Done up and undone by wet, gloved hands, this nut clamps the outlet pipe to a spraying drone's tank. Heights are from the end face of the tank's threaded sleeve. The M42 x 2 thread runs 10 mm back from that face. The pipe's flange is 39 mm across and stands 5 mm above it; the pipe itself is 22 mm, and a wider fitting begins 9 mm above the face. The nut is put over the pipe before that fitting is joined on. It has to press the flange down evenly against a rubber gasket, with only the tank's head of liquid behind it, and to resist pesticide. The yearly number is 3,000.

The nut has to pull a flange down by hand force, so it is a cap with a hole in its top. Polypropylene suits the pesticide and doesn't swell in water.

Its thread covers all 10 mm that the sleeve offers. Above the thread the bore narrows to 39.2 mm, which centres the flange with little play, and a 3 mm top presses on the flange all round. The 23.2 mm hole clears the pipe. The nut ends 8 mm above the sleeve's face, 1 mm short of the wider fitting.

Outside it is about 49 mm across, with sixteen ribs that stand out by roughly 2 mm for a gloved grip. The wall over the thread is 3.6 mm. The moulding leaves the bore plain, and the thread is cut on a lathe, which spares an unscrewing core at this volume.

The part in build123d (millimetres):

```python
"""Ring nut. The end face of the tank's sleeve is at z = 19, and z points away from the tank."""

from build123d import *

OUTLET_D = 42
OUTLET_L = 19


def disc(d, x=0, y=0):
    with BuildSketch() as sketch:
        with Locations((x, y)):
            Circle(d / 2)
    return sketch.face()


def outline(*corners):
    """A polygon; a third number rounds that corner."""
    with BuildSketch() as sketch:
        Polygon(*[c[:2] for c in corners], align=None)
        for c in corners:
            if len(c) > 2 and c[2]:
                fillet(sketch.vertices().sort_by_distance((*c[:2], 0))[0], c[2])
    return sketch.face() if sketch.face().normal_at().Z > 0 else -sketch.face()


def rect(w, h, r=0, x=0, y=0):
    return outline(*[(x + i * w / 2, y + j * h / 2, r) for i, j in ((-1, -1), (1, -1), (1, 1), (-1, 1))])


def prism(sketch, z0, z1, taper=0, on=Plane.XY):
    """The sketch extruded from z0, narrowing toward z1 by the draft angle taper."""
    with BuildPart() as part:
        extrude(sketch, amount=abs(z1 - z0), dir=(0, 0, 1))
        if taper:
            draft(part.faces().sort_by(Axis.Z)[1:-1], Plane.XY, taper)
    body = part.solid() if z1 > z0 else part.solid().mirror(Plane.XY)
    return (on.location if isinstance(on, Plane) else on) * Pos(0, 0, z0) * body


def pad(sketch, z0, z1, taper=0, on=Plane.XY):
    add(prism(sketch, z0, z1, taper, on))


def lathed(*profile, on=Plane.XY):
    """The (r, z) profile revolved about z."""
    section = Plane.XZ * outline(*profile)
    with BuildPart() as part:
        revolve(section, Axis.Z)
    return (on.location if isinstance(on, Plane) else on) * part.solid()


def turn(*profile, on=Plane.XY, mode=Mode.ADD):
    add(lathed(*profile, on=on), mode=mode)


def holes(d, spots, z0, z1, on=Plane.XY):
    add([prism(disc(d, *spot), z0, z1, 0, on) for spot in spots], mode=Mode.SUBTRACT)


NUT_Z, TAIL_Z = 9, OUTLET_L + 2


def ring_nut_moulding(bore=OUTLET_D - 2):
    with BuildPart() as nut:
        turn((bore / 2, NUT_Z), (24.6, NUT_Z), (24.3, TAIL_Z + 6), (11.6, TAIL_Z + 6), (11.6, TAIL_Z + 3), (19.6, TAIL_Z + 3), (19.7, TAIL_Z - 0.5), (bore / 2 - 0.15, TAIL_Z - 0.5))
        with PolarLocations(0, 16):
            pad(rect(4, 4, 0.8, 24.4), NUT_Z, TAIL_Z + 5, 1)
    return nut.part


with BuildPart() as nut:
    add(ring_nut_moulding())
    holes(OUTLET_D, [(0, 0)], 0, TAIL_Z - 0.5)  # M42 x 2

result = nut.part
```
